Please design the foot by which a vacuum chamber is screwed to its stands. Each chamber has two, across its underside, so we need 400 a year.

The chamber is a box of 304 stainless steel, 262 mm wide outside, and is electropolished after welding. Each stand offers a level flange, with M6 threads 145 mm either side of the chamber's centre line. The screws go in from above, beside the chamber's walls, with washers 12 mm across.

Lugs on the chamber's front must be brought up against the cabinet's front panel, so the chamber has to shift 2 mm forward or back on its screws before they are tightened.

One foot may have to hold the chamber alone, for instance when the machine is tipped: 35 kg by estimate, and 100 N on the open door. That is 35 × 9.81 + 100 = 443 N, or 222 N a screw.

The bar is laser-cut from 6 mm 304 plate. It is the chamber's own metal, so it welds without trouble and goes through the electropolishing bath with the chamber.

At 308 mm long, it stands out 23 mm on either side of the 262 mm box. The screws then sit 14 mm from the wall, and a 12 mm washer has 8 mm to spare.

The holes are slots 6.6 mm wide and 10.6 mm long, running front to back. They give the 2 mm of travel either way that brings the lugs up to the panel, and take up errors from welding.

In use the bar lies on the stand and is hardly bent. If the screws alone held the chamber, the bar would bend where it leaves the box: 222 × 14 / (28 × 6² / 6) = 18.5 MPa, a small part of the metal's yield. Its width is 28 mm.

CAD program (CadQuery, mm):

```python
"""Chamber foot."""

import cadquery as cq

BEARER_XS = (62, 352, 525)
LEEWAY = 2  # each way, in gaps and slots between welded or folded pieces
DOOR_X = 207
BAR_L = 308
BAR_W = 28
BAR_T = 6
BAR_BOLT_U = DOOR_X - BEARER_XS[0]
CLEAR = {3: 3.4, 4: 4.5, 5: 5.5, 6: 6.6, 8: 9, 10: 10.5, 12: 12.5}


def pair(u, v=0):
    return [(-u, v), (u, v)]


result = (
    cq.Workplane("XY")
    .box(BAR_L, BAR_W, BAR_T, centered=(True, True, False))
    .edges("|Z")
    .fillet(3)
    .faces(">Z")
    .workplane(origin=(0, 0, 0))
    .pushPoints(pair(BAR_BOLT_U))
    .slot2D(2 * LEEWAY + CLEAR[6], CLEAR[6], 90)
    .cutThruAll()  # they bring the two lugs up to the front panel
)
```
